An excavator's plate compactor shakes because an unbalanced rotor spins in its oil-splashed housing. This is that rotor. Lengths are along the axis from the housing's middle.

- Pull: at least 30 kN at 2,190 rpm
- Bearings: two spherical roller bearings, 40 mm bore and 33 mm wide, with their inner faces at ±80. Their outer rings are fixed, and the rotor may run 60 °C warmer than the housing.
- Housing: 257 mm across inside, end walls at ±71. The rotor goes in through a 140 mm bore in one wall.
- Drive: a motor shaft with a 13-tooth, 16/32 pitch, 30° involute spline comes in from one end. Its tip is at 100, and the motor's face is at 131.5.
- Torque: 80 N m
- Yearly need: 300

The 140 mm bore limits the weight's section, and the walls limit its length. A cylinder 137 mm across and 134 mm long weighs 15.5 kg. Set 43 mm off the axis, it pulls with 15.5 × 0.043 × 229² = 35 kN and clears the housing by 17 mm.

At that offset the 50 mm shoulders and the journals still lie inside the weight's outline, so the rotor is one piece of pre-hardened 42CrMo4 bar, turned on two centre lines. At the journal's root the bending is 17,500 × 16.75 / (π × 40³ / 32) = 47 MPa.

The pull turns with the inner rings, so these may slide on: the journals are ground to 39.98 mm. The shoulders leave 0.5 mm of end float, against 0.12 mm of growth in heat.

The drive end reaches 127 and holds a shaped spline 29 mm long, which takes 27 mm of the motor's shaft. Its hole is blind, so a broach could not pass through. A 24 mm relief behind the spline, 6 mm long, lets the shaping tool run out.

The model, in OpenSCAD:

```openscad
/* Rotor. */

$fn = 96;

EDGE = 1;
BEARING_BORE = 40;
BEARING_X = 80;
// 15.5 kg, 43 off the axis: 0.67 kg m
WEIGHT_D = 137;
WEIGHT_L = 134;
THROW = 43;
END_FLOAT = 0.5;
COLLAR_D = 50;
JOURNAL_D = BEARING_BORE - 0.02;  // g6: the load turns with the inner rings, so they slide on
COLLAR_X = BEARING_X - END_FLOAT / 2;
BLIND_END = 114;
DRIVE_END = 127;
// ANSI B92.1 involute, flat root, side fit
SPLINE_TEETH = 13;
SPLINE_MODULE = 25.4 / 16;
SPLINE_ANGLE = 30;
SPLINE_MINOR = 19.1;
SPLINE_L = 29;
SPLINE_HOLE_L = 38;
SPLINE_RELIEF_D = 24;
SPLINE_RELIEF_L = 6;
SPLINE_SOCKET = [2.62, SPLINE_MINOR, 22.8];  // width, minor, major
eps = 0.01;

// Half the angle that a space of the spline spans at diameter d.
function spline_half(width, d) =
    let (
        pitch_d = SPLINE_TEETH * SPLINE_MODULE,
        angle = acos(pitch_d * cos(SPLINE_ANGLE) / d)
    )
    (width / pitch_d + tan(SPLINE_ANGLE) - tan(angle)) * 180 / PI - SPLINE_ANGLE + angle;

// Points on each involute flank, in order round the spline.
function spline_flanks(width, minor, major) = [
    for (tooth = [0 : SPLINE_TEETH - 1], side = [1, -1], n = [0 : 4])
        let (
            step = side > 0 ? n : 4 - n,
            d = minor + (major - minor) * step / 4,
            a = 360 * tooth / SPLINE_TEETH - side * spline_half(width, d)
        )
        d / 2 * [cos(a), sin(a)]
];

module spline_section(sizes) {
    polygon(spline_flanks(sizes[0], sizes[1], sizes[2]));
}

function arc(centre, r, from, to, steps = 24) = [
    for (i = [0 : steps])
        let (a = from + (to - from) * i / steps)
        centre + r * [cos(a), sin(a)]
];

// Journals and collar, turned in one piece.
module shaft() {
    r = JOURNAL_D / 2;
    rotate_extrude()
        polygon(concat(
            [[0, -BLIND_END], [r - EDGE, -BLIND_END], [r, -BLIND_END + EDGE]],
            // the journal roots
            arc([r + EDGE, -COLLAR_X - EDGE], EDGE, 180, 90),
            [[COLLAR_D / 2, -COLLAR_X], [COLLAR_D / 2, COLLAR_X]],
            arc([r + EDGE, COLLAR_X + EDGE], EDGE, 270, 180),
            [[r, DRIVE_END - EDGE], [r - EDGE, DRIVE_END], [0, DRIVE_END]]
        ));
}

module weight() {
    translate([0, -THROW, 0])
        cylinder(d = WEIGHT_D, h = WEIGHT_L, center = true, $fn = 240);
}

module relief() {
    translate([0, 0, DRIVE_END - SPLINE_L - SPLINE_RELIEF_L])
        cylinder(d = SPLINE_RELIEF_D, h = SPLINE_RELIEF_L);
}

module socket() {
    translate([0, 0, DRIVE_END - SPLINE_L - eps])
        linear_extrude(SPLINE_L + 2 * eps)
            spline_section(SPLINE_SOCKET);
}

difference() {
    union() {
        shaft();
        weight();
    }
    translate([0, 0, DRIVE_END - SPLINE_HOLE_L])
        cylinder(d = SPLINE_MINOR, h = SPLINE_HOLE_L + eps);
    relief();
    socket();
}
```
